Cables rise through the middle of a robot's base joint, and this fixed pipe keeps them out of the gear grease around it. Measured upward from its seat under the base's deck, it passes a 58 mm bore with an O-ring of 2 mm cord and is held by four M6 threads on an 80 mm circle; it then runs inside a sleeve of 62 mm bore that turns at up to about 1,000 rpm, and enters a 58 × 72 × 8 lip seal at 171 to 179 mm, which is already fitted in the turret and turns round the pipe at up to 29 rpm. Inside goes a plastic liner of 51.9 mm, which snaps in by a 0.5 mm bead 4 mm from its lower flange and holds a 25 mm cable bundle; 1,500 pipes are needed a year.

The outside is set by the seal and the inside by the liner, so the wall comes out at 3 mm. Steel stays round at that thickness and can be hardened under a lip. I turn the pipe from hollow C45 bar, with a 5 mm flange 96 mm across for the four screws.

The pipe clears the turning sleeve by 2 mm all round. It stands 186 mm above its seat, and the straight part ends just above 180 mm, so the whole seal runs on full diameter. That track is induction-hardened and ground.

Nobody can guide the lip during assembly, because the seal is hidden in the turret. The nose therefore tapers by 2 mm a side over 5.2 mm, about 21°, and opens the lip by itself.

Near the flange a groove 53.2 mm across and 3 mm wide takes the liner's bead, and a funnel at the bore's mouth squeezes the bead in.

CAD program (FreeCAD, mm):

```python
"""J1 pipe."""

import math
import FreeCAD as App
import Part
from FreeCAD import Vector


def polar(radius, angle):
    return radius * math.cos(math.radians(angle)), radius * math.sin(math.radians(angle))


def ring(circle, count):
    return [polar(circle / 2, 180 / count + k * 360 / count) for k in range(count)]


LEAD_IN = 0.5
PLAY = 0.04
CLEARANCE = 6.6
BEAD_AT = 4
BEAD_WIDTH = 3
FUNNEL = 1.2

start, end = -5, 186
flange = 96 / 2
outer = (58 - PLAY) / 2
inner = 52 / 2
groove = 53.2 / 2
mouths = (FUNNEL, 0.2)  # funnels at the bore's ends
drop, run = 2, 5.2  # taper at the far end
grip = 5
points = ring(80, 4)

# radius and height
profile = [
    (flange - LEAD_IN, start),
    (flange, start + LEAD_IN),
    (flange, -LEAD_IN),
    (flange - LEAD_IN, 0),
    (outer, 0),
    (outer, end - run),
    (outer - drop, end),
    (inner + mouths[1], end),
    (inner, end - mouths[1]),
    (inner, start + BEAD_AT + BEAD_WIDTH),
    (groove, start + BEAD_AT + BEAD_WIDTH),
    (groove, start + BEAD_AT),
    (inner, start + BEAD_AT),
    (inner, start + mouths[0]),
    (inner + mouths[0], start),
]
outline = Part.makePolygon([Vector(r, 0, z) for r, z in profile + profile[:1]])
body = Part.Face(outline).revolve(Vector(0, 0, 0), Vector(0, 0, 1), 360)

# screw holes
holes = [Part.makeCylinder(CLEARANCE / 2, grip + 1, Vector(x, y, start)) for x, y in points]

result = body.cut(holes)
Part.show(result)
```
